An upright plate with a lever switch has to be fixed to a robot's base, using two brackets in front of it. That makes two a year.

Datum: the corner where the plate's front face meets the base. The base has an M3 countersunk bolt coming up 22.5 mm ahead of the plate. The plate has an M3 hole 22.5 mm up. Both are 24.5 mm from the plate's middle. The switch's body reaches to 15 mm from the middle, so a bracket has 9.5 mm on that side of its bolts. A wooden stop begins 41 mm ahead of the plate. The lever is pushed rearward with 5 N, 57 mm above the base, shared by the two brackets. Indoors, handled by students.

Each bracket takes 2.5 N at 57 mm, about 140 N mm at the heel. A strip of 1.5 mm galvanised sheet, 15 mm wide, carries that at 25 MPa. The blank is laser-cut with its holes and bent once, which needs no tool of its own for two pieces.

Half of 15 mm leaves 2 mm beside the switch. Both legs are 30 mm, so the foot stops 11 mm short of the wooden stop, and either leg can be the foot.

The 3.4 mm bolt holes are 22.5 mm from the heel, with 7.5 mm beyond them; the ends are rounded to 7 mm so no sharp corner meets a hand. Each leg has a second hole 10 mm from the heel. That is the upright's weakest section: 2.5 × 47 = 118 N mm, or 27 MPa, far below the steel's yield. The inside bend radius is 1.5 mm, equal to the sheet.

CAD program (OpenSCAD, mm):

```openscad
// Angle bracket. The heel is the origin; the foot runs along +Y and the upright along +Z.

$fn = 96;

M3_CLEAR = 3.4;
ANGLE_W = 15;
ANGLE_LEG = 30;
ANGLE_T = 1.5;
ANGLE_R = 1.5;
ANGLE_HOLE = 22.5;
ANGLE_SPARE_HOLE = 10;
ANGLE_END_R = 7;
eps = 0.01;

// A square with its corner at the origin rounded.
module heel(radius) {
    hull() {
        translate([radius, radius]) circle(radius);
        translate([radius, 0]) square([ANGLE_LEG - radius, ANGLE_LEG]);
        translate([0, radius]) square([ANGLE_LEG, ANGLE_LEG - radius]);
    }
}

// The bent sheet, seen from the side.
module profile() {
    difference() {
        heel(ANGLE_R + ANGLE_T);
        translate([ANGLE_T, ANGLE_T]) heel(ANGLE_R);
    }
}

// One leg, seen square on: rounded at its end, with both holes.
module leg() {
    difference() {
        hull() {
            translate([-ANGLE_W / 2, -eps])
                square([ANGLE_W, ANGLE_LEG - ANGLE_END_R + eps]);
            for (side = [-1, 1])
                translate([side * (ANGLE_W / 2 - ANGLE_END_R), ANGLE_LEG - ANGLE_END_R])
                    circle(ANGLE_END_R);
        }
        for (out = [ANGLE_HOLE, ANGLE_SPARE_HOLE])
            translate([0, out]) circle(d = M3_CLEAR);
    }
}

module leg_prism() {
    translate([0, 0, -eps])
        linear_extrude(ANGLE_LEG + 2 * eps) leg();
}

intersection() {
    rotate([90, 0, 90])
        linear_extrude(ANGLE_W + 2 * eps, center = true) profile();
    leg_prism();                       // foot
    mirror([0, 1, -1]) leg_prism();    // upright
}
```
